Each drive motor of a small robot is bolted at its gearbox face and needs a second support near its rear end. The wheel overhangs the face, so the motor's rear presses down with about 27 N.

- Motor can: 35 mm across and 31 long, level, its axis 30 mm above a flat floor plate. Behind it is an encoder 34 mm across, with a lead that leaves at the top.
- The can may reach 70 °C and should be able to shed heat.
- A block stands on both sides, 41.6 mm apart and 49 mm high. Each side has an upright groove, open at the top, 6.6 mm wide along the motor. The grooves' floors are 50.6 mm apart. They begin 3.2 mm from the can's rear end.
- The support goes on the motor first, from the rear; then both drop into the block together and must lift out again.
- Two per robot, 200 a year.

Heat picks the material: at 70 °C PETG is close to softening, so this is ASA. It is printed standing on its foot, as it stands in the robot, so the 27 N presses the layers together. The tongues then rise straight from the bed and the bore's sides lean in by at most 30° from upright, so nothing needs support; on its inner end, the tongues would hang 4.5 mm out over the bed.

The body is a block 13 mm long and 41 wide that stands on the floor plate, so the 27 N goes straight down through 12 mm of plastic under the can. Tongues 6 mm long and 50 mm across slide in the grooves with 0.3 mm of play on each face.

The bore is 35.6 mm, which passes over the encoder and fits the can. The block ends 9 mm above the motor's axis, so the top is open for heat and for the lead. That opening is 31 mm wide, less than the can's 35, so the can cannot jump out upward. A 0.6 mm chamfer at the outer end of the bore helps it onto the motor.

The part in build123d (millimetres):

```python
"""Stabiliser. A short cradle under the end of the motor's can, with tongues that slide in the base block. It is open above, for the motor's lead and its heat.

The origin is on the shaft's axis at the gearbox's face, 7 mm under the can's axis and 23 mm above the floor plate; +x points at the wheel and +z up, and the can's rear end is at x = -57.5."""

from build123d import *

PRINT_PLAY = 0.3
PLATE_Z = 34
PLATE_T = 5
FLOOR = PLATE_Z + PLATE_T
FAR = 200  # longer than any cut needs to be
TONGUE_X, TONGUE_W, TONGUE_Y = 47, 6, 25
AXLE_Z, MOTOR_X, MOTOR_RISE = 62, 101, 7
CAN_D = 35
STABILISER_X, STABILISER_L, STABILISER_WALL, STABILISER_Z = 44, 13, 3, 78
STABILISER_W = CAN_D + 2 * STABILISER_WALL

drop, height = AXLE_Z - FLOOR, STABILISER_Z - FLOOR
with BuildPart() as stabiliser:
    with Locations((STABILISER_X - MOTOR_X, 0, -drop)):
        Box(STABILISER_L, STABILISER_W, height, align=(Align.MIN, Align.CENTER, Align.MIN))
    with Locations((TONGUE_X - MOTOR_X, 0, -drop)):
        Box(TONGUE_W, 2 * TONGUE_Y, height, align=(Align.MIN, Align.CENTER, Align.MIN))
    with Locations(Plane.YZ):
        with Locations((0, MOTOR_RISE)):
            Hole(CAN_D / 2 + PRINT_PLAY, FAR)
    chamfer(stabiliser.faces().sort_by(Axis.X)[-1].edges().filter_by(GeomType.CIRCLE), 0.6)

result = stabiliser.part
```
